A table clamp for a microscope arm needs its screw, 3,000 a year. It runs in a welded M10 nut whose top lies 79.6 mm below the clamp's upper jaw; the leg under the nut ends 94 mm below that jaw. On the screw's upper shoulder, the datum, lies a 1 mm bronze washer, and on it a pad with a 5.2 mm bore whose inner floor is 4.0 mm and whose top is 8 mm above the datum. The pad must turn freely and is kept on by an M3 screw and washer. A 6 mm cross bar, 70 mm long, is pressed in at the lower end for turning by hand. The clamp takes tables 15 to 60 mm thick, indoors, and must grip with 1.3 kN.

The thinnest table sets the length: 94 - 15 - 8 = 71 mm must pass between shoulder and boss. I make it 75, which reaches down to 11 mm.

The screw is turned from free-cutting steel 11SMnPb30 and zinc plated. The 5 mm tip is 4.2 mm long, 0.2 more than the pad's floor, so the retaining washer bears on the tip and the pad stays free. The tip is tapped M3, 7.5 mm deep.

Below the M10 thread a 3 mm relief, 7.8 mm across, lets the threading tool run out. Gripping with 1.3 kN takes about 2.6 N m, which gives 28 MPa of shear there. The boss is 16 mm across and 14 long, leaving 4 mm of steel above and below the bar. Its cross hole is reamed to 5.97 mm for the press fit.

The model, in FreeCAD:

```python
"""Spindle."""

import FreeCAD as App
import Part
from FreeCAD import Vector

SPINDLE_M, SPINDLE_L, TIP_D, TIP_L, BOSS_D, BOSS_L = 10, 75, 5, 4.2, 16, 14
BAR_D = 6
PAD_M, PAD_PITCH, PAD_THREAD = 3, 0.5, 7.5


def turned(*rows):
    """A round piece about Z, from rows of (diameter, z)."""
    points = [Vector(d / 2, 0, z) for d, z in rows]
    face = Part.Face(Part.makePolygon(points + points[:1]))
    return face.revolve(Vector(0, 0, 0), Vector(0, 0, 1), 360)


spindle = turned(
    (0, TIP_L),
    (TIP_D - 0.4, TIP_L),
    (TIP_D, TIP_L - 0.2),
    (TIP_D, 0),
    (SPINDLE_M - 1.4, 0),
    (SPINDLE_M, -0.7),
    (SPINDLE_M, 3 - SPINDLE_L),
    (SPINDLE_M - 2.2, 3 - SPINDLE_L),
    (SPINDLE_M - 2.2, -SPINDLE_L),
    (BOSS_D - 1, -SPINDLE_L),
    (BOSS_D, -SPINDLE_L - 0.5),
    (BOSS_D, -SPINDLE_L - BOSS_L + 0.5),
    (BOSS_D - 1, -SPINDLE_L - BOSS_L),
    (0, -SPINDLE_L - BOSS_L),
)

# Tapped hole for the pad, with the drill's point
drill_d = PAD_M - PAD_PITCH
drill_end = TIP_L - PAD_THREAD - 2 * PAD_PITCH
pad_hole = turned(
    (0, TIP_L + 0.5),
    (PAD_M, TIP_L + 0.5),
    (PAD_M, TIP_L - PAD_THREAD),
    (drill_d, TIP_L - PAD_THREAD),
    (drill_d, drill_end),
    (0, drill_end - 0.3 * drill_d),
)

# Reamed hole for the bar, across the boss
bar_hole = Part.makeCylinder(
    (BAR_D - 0.03) / 2,
    2 * BOSS_D,
    Vector(0, -BOSS_D, -SPINDLE_L - BOSS_L / 2),
    Vector(0, 1, 0),
)

result = spindle.cut(pad_hole).cut(bar_hole)
Part.show(result)
```
